Below its working deck, a film feeder has a cabinet with mains wiring and a moving lift. This part closes one end of it. Positions are from the middle of the opening.

- Opening: 980 mm long and 405 mm high.
- Above and below it run frame rails with 30 mm high outer faces, each with an 8 mm slot along its middle, 217.5 mm from the centre.
- Posts 60 mm wide stand at both ends, flush with the rails.
- No gap may let a finger in.
- It is removed only for service, with a tool.
- It must be bonded to earth by a wire that comes from inside.
- It may stand out from the frame by 10 mm at most.
- Dry hall, visible side. 40 a year.

A panel fitted inside the opening would need folded edges and close sizes. One that laps over the frame needs neither, so this is a flat sheet of 1.5 mm DC01, 1,010 × 461 mm, laser cut. It weighs 5.5 kg.

It overlaps each rail by 28 mm and each post by 15 mm, which leaves no gap even if the frame is a millimetre or two out.

Six 6.6 mm holes, three over each slot at 380 mm spacing, take M6 screws into slot nuts. The nuts slide, so the holes need no close spacing along the rail.

Powder coat insulates, so the panel cannot count on its screws for earth. A 5.95 mm hole takes a pressed-in M6 stud for the wire. The corners are rounded to 4 mm, and the outer edge is broken before coating because hands meet it.

CAD program (build123d, mm):

```python
"""Side panel."""

from build123d import *

DEPTH = 1100
GRID = 30
POST = 60
BASE_Z, DECK_Z, DECK_T = 95, 575, 15
POST_Y = (DEPTH - POST) / 2
INNER_Y = POST_Y - GRID / 2
FLOOR_Z = BASE_Z + GRID
SILL_Z = DECK_Z - DECK_T
CABINET_H = SILL_Z - GRID - FLOOR_Z
SHEET_T = 1.5
LAPPED_H = CABINET_H + 2 * GRID - 4
SIDE_PANEL, SIDE_PANEL_SCREWS = (2 * INNER_Y, LAPPED_H), (-380, 0, 380)
STUD_HOLE = 5.95
SIDE_EARTH = (0, -60)
CLEAR = {3: 3.4, 4: 4.5, 5: 5.5, 6: 6.6, 8: 9}
WAY = {"+X": (1, 0, 0), "-X": (-1, 0, 0), "+Y": (0, 1, 0), "-Y": (0, -1, 0), "+Z": (0, 0, 1), "-Z": (0, 0, -1)}
MIDDLE = [(0, 0)]
HANGING = (Align.CENTER, Align.CENTER, Align.MAX)


def corners(a, b=None, about=MIDDLE):
    """The corners of an a x b rectangle about each point; two points if a or b is 0."""
    b = a if b is None else b
    return [(u + i, v + j) for u, v in about for i in sorted({-a / 2, a / 2}) for j in sorted({-b / 2, b / 2})]


def facing(origin, z, x=None):
    """A place whose z and x point the named ways."""
    return Plane(origin, x_dir=WAY[x or ("+Y" if z[1] == "X" else "+X")], z_dir=WAY[z]).location


def spots(face, level, points):
    """Places on the face that looks the named way; the points give the other two coordinates in x, y, z order."""
    k = "XYZ".index(face[1])
    return [facing((*p[:k], level, *p[k:]), face) for p in points]


def pad(w, h, r, z0, z1, about=MIDDLE, mode=Mode.ADD):
    """A rounded rectangle about each point, extruded from z0 to z1."""
    with BuildSketch(Plane.XY.offset(z0)) as outline:
        with Locations(*about):
            RectangleRounded(w, h, r)
    extrude(outline.sketch, z1 - z0, mode=mode)


def drill(face, level, points, d, depth):
    with Locations(*spots(face, level, points)):
        Cylinder(d / 2, depth, align=HANGING, mode=Mode.SUBTRACT)


def sheet_holes(points, d):
    drill("+Z", 0, points, d, SHEET_T)


size = SIDE_PANEL
screws = SIDE_PANEL_SCREWS
earth = SIDE_EARTH

with BuildPart() as panel:
    pad(*size, 4, -SHEET_T, 0)
    sheet_holes(corners(0, CABINET_H + GRID, [(x, 0) for x in screws]), CLEAR[6])
    sheet_holes([earth], STUD_HOLE)

result = panel.part
```
